Below the control cabinet of a street machine, a level sill of 25 mm square tube with 1 mm walls sits on two upright 25 mm round legs. This part stiffens the inner corner between sill and leg against sideways sway; the machine has one at each leg, 300 a year in all. From the corner, the sill's flat underside runs inward and the leg's inner side runs down, at 90°, both centred on one vertical plane. A 250 N sideways push on the machine puts 125 N into each leg. The leg is held 171 mm below the sill, so up to 21 N m reaches the corner. Both tubes are welded to each other first, which leaves a bead in the corner, and the frame is used outdoors.

Without help, 21 N m would enter the sill over the leg's 25 mm diameter, as a pair of about 850 N forces on a 1 mm wall. A triangular plate spreads the corner out. At 80 mm along the sill, the same moment needs only about 270 N.

The plate runs 52 mm down the leg. Less the cut corner, 46 mm of edge is welded there. Even if that edge took all the moment, a 2 mm thickness sees 21,400 / (2 x 46² / 6) = 30 MPa, so plain S235 will do.

The inner corner is cut off by 6 mm to clear the bead between the tubes. The two tips end in 4 mm flats, because a sharp point would melt before it could be welded.

It is a flat laser-cut blank with no bends. One shape serves both sides when turned over.

The model, in build123d:

```python
"""Gusset, drawn flat. The origin is the corner between the tubes; x runs inward along the sill, y down the leg."""

from build123d import *

GUSSET, GUSSET_T = (80, 52), 2


def outline(points, radius=0, plane=Plane.XY):
    """A polygon with rounded corners; a third number is that corner's own radius."""
    with BuildSketch(plane) as sketch:
        with BuildLine():
            Polyline(*[p[:2] for p in points], close=True)
        make_face()
        for p in points:
            if r := p[2] if len(p) > 2 else radius:
                fillet(sketch.vertices().sort_by_distance((p[0], p[1], 0))[0], r)
    return sketch.sketch


def plate(points, t, radius=2):
    extrude(outline(points, radius), amount=t)


with BuildPart() as gusset:
    width, height = GUSSET
    plate([(6, 0), (width, 0), (width, 4), (4, height), (0, height), (0, 6)], GUSSET_T, 0)

result = gusset.part
```
